- Hinge pin of a universal joint in a platform leg. It stays fixed in a fork while a swivel head rocks on it by up to 37° each way.
- Datum: the fork's middle. Its ears have 20 mm reamed holes from 15 to 26 mm on each side, then recesses of 28.5 mm diameter out to 30 mm.
- The head between the ears has two bronze bushes of 20 mm bore, each about 14 mm long, greased from the middle.
- One recess takes a loose 28 mm washer, 4 mm thick, with a countersunk M6 × 20 screw.
- Nothing may stand out of the fork.
- Load across the pin: 6 kN in service, 28.8 kN if a drive stalls.
- Must come out by hand for service.
- 240 a year.

At 28.8 kN each ear takes 14.4 kN, about 12.6 mm from the middle of its bush. That bends the 20 mm pin with 181 N·m, or some 230 MPa, so 42CrMo4 has ample reserve. The bronze needs a hard, smooth partner, so the shank is induction-hardened and ground after turning, to 19.96 mm for a sliding fit.

One end has a head of 28 × 4 mm that fills its recess flush. The other has an M6 thread, 19 mm deep, for the washer's screw. Under the head the pin is 51.8 mm long, 0.2 mm less than the distance between the recess floors. The washer therefore seats on the fork and clamps it, which keeps the pin from turning in the ears. The first 2 mm under the head are relieved to 19 mm, so the grinding wheel can run out.

CAD program (FreeCAD, mm):

```python
"""Cross pin. z = 0 is the underside of its head, on the recess floor; the fork's middle is at z = 26, and the threaded end points up."""

import FreeCAD as App
import Part
from FreeCAD import Vector

PIN_D, PIN_PLAY, PIN_HEAD_D, PIN_HEAD_T = 20, 0.04, 28, 4
FORK_SPAN = 52
PITCH = {4: 0.7, 5: 0.8, 6: 1, 8: 1.25, 10: 1.5, 12: 1.75}
LEAD_IN = 0.5


def broken(corners):
    """The points of an outline; a third number chamfers that corner."""
    points = []
    for k, corner in enumerate(corners):
        here = Vector(corner[0], 0, corner[1])
        if len(corner) == 2:
            points.append(here)
            continue
        for other in (corners[k - 1], corners[(k + 1) % len(corners)]):
            along = (Vector(other[0], 0, other[1]) - here).normalize()
            points.append(here + along * corner[2])
    return points


def half_section(corners):
    """A face in the XZ plane from (diameter, height) or (diameter, height, chamfer), to be revolved about Z."""
    points = broken([(c[0] / 2, *c[1:]) for c in corners])
    return Part.Face(Part.makePolygon(points + points[:1]))


def turned(corners):
    return half_section(corners).revolve(Vector(0, 0, 0), Vector(0, 0, 1), 360)


def tapped(d, depth, pitches=3):
    """A blind tapped hole down from z = 0: the thread, and the core hole some pitches deeper with the drill's point."""
    core, end = round(d - PITCH[d] + 0.001, 1), depth + pitches * PITCH[d]
    return turned([(0, 0), (d, 0), (d, -depth), (core, -depth), (core, -end), (0, -end - 0.18 * core)])


PIN_L, PIN_THREAD = FORK_SPAN - 0.2, 19
CROSS_PIN = [(0, -PIN_HEAD_T), (PIN_HEAD_D, -PIN_HEAD_T, LEAD_IN), (PIN_HEAD_D, 0), (PIN_D - 1, 0), (PIN_D - 1, 2), (PIN_D - PIN_PLAY, 2), (PIN_D - PIN_PLAY, PIN_L, 1), (0, PIN_L)]

pin = turned(CROSS_PIN)
pin = pin.cut(tapped(6, PIN_THREAD).translated(Vector(0, 0, PIN_L)))

result = pin
Part.show(result)
```
